A rubber compression spring over a road-wheel link needs something to push against. It is 40 mm in diameter with a 13.5 mm bore, and at full wheel travel it pushes up with 3.6 kN.

Your part bridges two upright steel plates that stand 52 mm apart, face to face. In eight of the twelve places on each robot it is supported only by them; in the other four a 4.76 mm rib is also welded across its top. Take the spring's axis, midway between the plates, as datum. Toward the road wheel the plates may end 10 mm from it, and one of them at 7 mm where there is a rib; the other way they run on past the spring. The spring's upper end must be centred there by the 13 mm head of an M8 x 10 cap screw, which enters from below. There is no room to hold a nut above.

It lives in mud and road spray. The quantity is 480 a year, so keep it to very few operations.

I treat the part as a short bridge, 52 mm long, with the spring's load spread over its middle 40 mm. That gives a bending moment of about 29 Nm.

A flat plate 46 mm wide leaves 3 mm beyond the spring on each side. Toward the wheel 13 mm of it overhangs the uprights, so I count only the 33 mm between them. At 6.35 mm thick, with the screw hole taken out, that has 168 mm³ of section modulus and sees about 171 MPa at full travel, under S235's 235 MPa yield; the overhang and the welded ends, which I leave out, bring it lower. The next stock plate down, 4.76 mm, would see about 305 MPa by the same sum. Even with all 46 mm at work it would see about 200 MPa, where this one would see 113 MPa, and that is too near the yield for a load that repeats. Where an upright ends at 7 mm, the rib more than makes up for the width lost.

The centre hole is tapped M8, so the centring screw needs no nut. The plate is laser-cut with 4 mm corners, tapped, welded between the uprights and powder coated with them.

The model, in FreeCAD:

```python
"""Stop plate. The shelf over a rubber spring."""

import FreeCAD as App
import Part
from FreeCAD import Vector

PLATE_6 = 6.35
SHELF_SIZE = 46
SHELF_SCREW = 8
ARM_IN = 26


def slab(size, r, low, high, at=(0, 0)):
    """A rectangle with round corners, extruded."""
    corner = Vector(at[0] - size[0] / 2, at[1] - size[1] / 2, low)
    box = Part.makeBox(size[0], size[1], high - low, corner)
    upright = [e for e in box.Edges if e.BoundBox.ZLength > (high - low) / 2]
    return box.makeFillet(r, upright)


def pierce(shape, points, d, reach=7):
    """Holes square through a sheet that lies on the XY plane."""
    for u, v in points:
        shape = shape.cut(Part.makeCylinder(d / 2, 2 * reach, Vector(u, v, -reach)))
    return shape


plate = slab((SHELF_SIZE, 2 * ARM_IN), 4, 0, PLATE_6)
plate = pierce(plate, [(0, 0)], SHELF_SCREW)

result = plate
Part.show(result)
```
